This part covers an oil cup, clamps the edge of its rubber diaphragm and guides the rubber's fold above the cup. It also helps to centre the instrument stack in a honed tube of 152 mm bore, which it must not scratch when the tube slides over.

Measure from the cup's top face. The cup has a 119 mm bore and a recess of 127 mm diameter, 3 mm deep, in which the 2 mm rubber edge lies; squeeze it to 1.6 mm. Six M4 threads are on a 138 mm circle from 0 degrees. Three M6 studs pass on a 136 mm circle at 90, 210 and 330 degrees, and the posts above them reach in to 62 mm radius. The fold climbs from 3 to 111 mm and presses outward with up to 185 mbar. A cable bundle 28 mm wide passes at 270 degrees, through a notch in the cup's flange that is 38 mm wide and starts 66 mm from the centre. The next plate is at 222 mm. Quantity: 60 a year.

Acetal slides on the honed bore without marking it, and it turns to a smooth surface for the rubber to roll on. The flange is 151.6 mm across, 0.2 mm clear of the tube all round, with a chamfered upper edge.

Below the flange a short nose enters the recess. It is 1.4 mm long, which leaves exactly 1.6 mm for the rubber once the flange sits on the cup. The squeeze doesn't depend on how hard the screws are tightened.

The bore is 119 mm, like the cup's, so cup and nose grip the same width of rubber. The fold stays above the joint; the rubber turns up to it round the nose's inner edge, which is rounded by 1 mm. The barrel rises to 123 mm, 12 mm past the fold's highest point. Its wall is 2 mm, since the posts leave no more room. At 185 mbar that gives about 0.6 MPa of hoop stress.

The cable notch cuts only the flange. It starts at 66 mm, outside the nose, so the clamped rim stays whole.

CAD program (CadQuery, mm):

```python
"""Bonnet."""

import math
import cadquery as cq

CLEAR = {3: 3.4, 4: 4.5, 5: 5.5, 6: 6.6, 8: 9}
HULL_BORE = 152
GLIDE_D = HULL_BORE - 0.4
POST_R = 68
POST_ANGLES = (90, 210, 330)
BONNET_FLANGE = 6
NOTCH_W, NOTCH_Y, NOTCH_CORNER = 38, -66, 3.5  # the harness passes here
CUP_R = 59.5
CUP_WALL = 2
SEAT_R = 63.5
SEAT_DEEP = 3
DIAPHRAGM_RIM = 2
RIM_GAP = 0.8 * DIAPHRAGM_RIM
FLANGE_SCREW_R, FLANGE_SCREW_ANGLES = 69, range(0, 360, 60)
BONNET_H, BONNET_NOSE = 123, RIM_GAP - SEAT_DEEP
BONNET_OUT = [(SEAT_R - 0.4, BONNET_NOSE), (SEAT_R - 0.1, BONNET_NOSE + 0.3), (SEAT_R - 0.1, 0), (GLIDE_D / 2, 0), (GLIDE_D / 2, BONNET_FLANGE - 1),
              (GLIDE_D / 2 - 1, BONNET_FLANGE), (CUP_R + CUP_WALL, BONNET_FLANGE), (CUP_R + CUP_WALL, BONNET_H)]
BONNET_IN = [(CUP_R, BONNET_NOSE), (CUP_R, BONNET_H - 1), (CUP_R + 1, BONNET_H)]


def polar(r, angle):
    return r * math.cos(math.radians(angle)), r * math.sin(math.radians(angle))


def around(r, angles):
    return [polar(r, a) for a in angles]


def harness_notch():
    return (
        cq.Workplane("XY")
        .center(0, NOTCH_Y - 10)
        .rect(NOTCH_W, 20)
        .extrude(BONNET_FLANGE)
        .edges("|Z")
        .fillet(NOTCH_CORNER)
    )


bonnet = (
    cq.Workplane("XZ")
    .polyline([*BONNET_OUT, *BONNET_IN[::-1]])
    .close()
    .revolve(360, (0, 0, 0), (0, 1, 0))
    # round the inner edge of the nose
    .faces("<Z")
    .edges(cq.selectors.RadiusNthSelector(0))
    .fillet(1)
    .cut(harness_notch())
)

# holes through the flange, from its top
flange_top = cq.Workplane("XY", origin=(0, 0, BONNET_FLANGE))
bonnet = (
    bonnet.copyWorkplane(flange_top)
    .pushPoints(around(POST_R, POST_ANGLES))
    .hole(CLEAR[6])
)
bonnet = (
    bonnet.copyWorkplane(flange_top)
    .pushPoints(around(FLANGE_SCREW_R, FLANGE_SCREW_ANGLES))
    .hole(CLEAR[4])
)

result = bonnet
```
